One enclosure gathers the drive electronics of a ward robot, so that they can be wired and tested on the bench; 20 are needed a year. It stands on a shelf of 240 × 270 mm, on M4 nuts at x = ±68, y = −68 and 78 from the shelf's centre. Posts of 16 mm stand at (±108, ±115), and another shelf lies 120 above. Inside go a controller board of 150 × 76 (holes at ±50, ±33), a motor driver of 102 × 81 (holes at ±46, ±35; 20 high), and a terminal block, a contactor and a receiver with two screws each, the longest 74. Six power sockets of M20 and five signal sockets of M16 pass through the walls. Five leads come from the rear (+y) and three from each side. The socket nuts are up to 30 mm over their corners. A lid closes the top.

Eleven wall holes, fourteen bosses and four corner pillars would mean much drilling in a bought box, and an injection mould can't pay at 20 a year. Sintered PA12 gives them all in one piece without a tool, and sockets can move between lots.

The two boards lie at the ends with the small units between them: 76 + 74 + 81 = 231 mm, in 254 mm inside. That sets the outside at 180 × 260 mm, with 3 mm walls, and leaves 10 mm to the posts' inner sides. The two screws at y = 78 then lie under the controller board. So the empty box is screwed to the loose shelf first, the boards follow, and shelf and box go into the robot together after the bench test.

The bosses hold the boards 12 mm above the box's underside, deep enough for pilot holes of 9.5 mm for 2.9 mm tapping screws. The driver then ends at 32 mm. With the sockets' centres at 50 mm, their leads pass above it. A height of 76 mm leaves 11 mm above the nuts. Pillars 10 mm square in the corners take the lid's screws.

The model, in CadQuery:

```python
"""Control box."""

import cadquery as cq

SIDES = (1, -1)
CLEAR = {3: 3.4, 4: 4.5, 5: 5.5, 6: 6.6, 8: 9, 10: 11}
PILOT_D, PILOT_DEPTH = 2.2, 9.5  # for 2.9 mm tapping screws
BOX_W, BOX_L, BOX_H, BOX_T, BOX_R, BOSS_Z, BOSS_D = 180, 260, 76, 3, 8, 12, 7
BOX_SCREWS = [(x * 68, y) for x in SIDES for y in (-68, 78)]
COVER_SCREWS = [(x * (BOX_W / 2 - 7), y * (BOX_L / 2 - 7)) for x in SIDES for y in SIDES]
POWER_D = 20
SIGNAL_D = 16
SOCKET_Z = 50
POWER_SOCKETS = {"switch": ("+y", 0), "left battery": ("+y", 32), "right battery": ("+y", -32), "left motor": ("+x", -70), "right motor": ("-x", -70), "converter": ("+x", 0)}
SIGNAL_SOCKETS = {"stop": ("+y", 64), "charger": ("+y", -64), "left drive": ("+x", 55), "right drive": ("-x", 55), "serial": ("-x", 0)}
BOARD_AT = (0, 79)
BOARD_HOLES = [(x * 50, y * 33) for x in SIDES for y in SIDES]
DRIVER_AT = (0, -82)
DRIVER_HOLES = [(x * 46, y * 35) for x in SIDES for y in SIDES]
BLOCK = (38, 74, 14, (42, 0), [(x * 25, 0) for x in SIDES])
CONTACTOR = (32, 32, 28, (-22, 0), [(0, y * 22) for y in SIDES])
RECEIVER = (26, 47, 14, (-62, -12), [(0, y * 29) for y in SIDES])
FACING = {"+x": cq.Vector(1, 0, 0), "-x": cq.Vector(-1, 0, 0), "+y": cq.Vector(0, 1, 0), "-y": cq.Vector(0, -1, 0)}


def ears(*units):
    """Where the screws of boxed units stand."""
    return [(unit[3][0] + x, unit[3][1] + y) for unit in units for x, y in unit[4]]


BOX_BOSSES = [(at[0] + x, at[1] + y) for at, holes in ((BOARD_AT, BOARD_HOLES), (DRIVER_AT, DRIVER_HOLES)) for x, y in holes] + ears(BLOCK, CONTACTOR, RECEIVER)


def box_socket(name):
    """A socket's place on the control box's wall: z points out, x along the wall."""
    side, along = (POWER_SOCKETS | SIGNAL_SOCKETS)[name]
    way = FACING[side]
    run = cq.Vector(abs(way.y), abs(way.x), 0)
    return cq.Plane(cq.Vector(way.x * BOX_W / 2, way.y * BOX_L / 2, SOCKET_Z) + run * along, xDir=run, normal=way)


floor = cq.Workplane("XY", origin=(0, 0, BOX_T))
boss_tops = cq.Workplane("XY", origin=(0, 0, BOSS_Z))
rim = cq.Workplane("XY", origin=(0, 0, BOX_H))

cavity = floor.rect(BOX_W - 2 * BOX_T, BOX_L - 2 * BOX_T).extrude(BOX_H)
posts = floor.pushPoints(COVER_SCREWS).rect(10, 10).extrude(BOX_H - BOX_T).edges("|Z").fillet(3)
bosses = floor.pushPoints(BOX_BOSSES).circle(BOSS_D / 2).extrude(BOSS_Z - BOX_T)

box = (
    cq.Workplane("XY")
    .box(BOX_W, BOX_L, BOX_H, centered=(True, True, False))
    .edges("|Z")
    .fillet(BOX_R)
    .cut(cavity)
    .union(posts)
    .union(bosses)
)
box = (
    box.copyWorkplane(boss_tops)
    .pushPoints(BOX_BOSSES)
    .hole(PILOT_D, PILOT_DEPTH)
    .copyWorkplane(rim)
    .pushPoints(COVER_SCREWS)
    .hole(PILOT_D, PILOT_DEPTH)
    .copyWorkplane(rim)
    .pushPoints(BOX_SCREWS)
    .hole(CLEAR[4])
)
for d, names in ((POWER_D, POWER_SOCKETS), (SIGNAL_D, SIGNAL_SOCKETS)):
    for name in names:
        box = box.cut(cq.Workplane(box_socket(name)).circle(d / 2 + 0.25).extrude(1.5 * BOX_T, both=True))

result = box
```
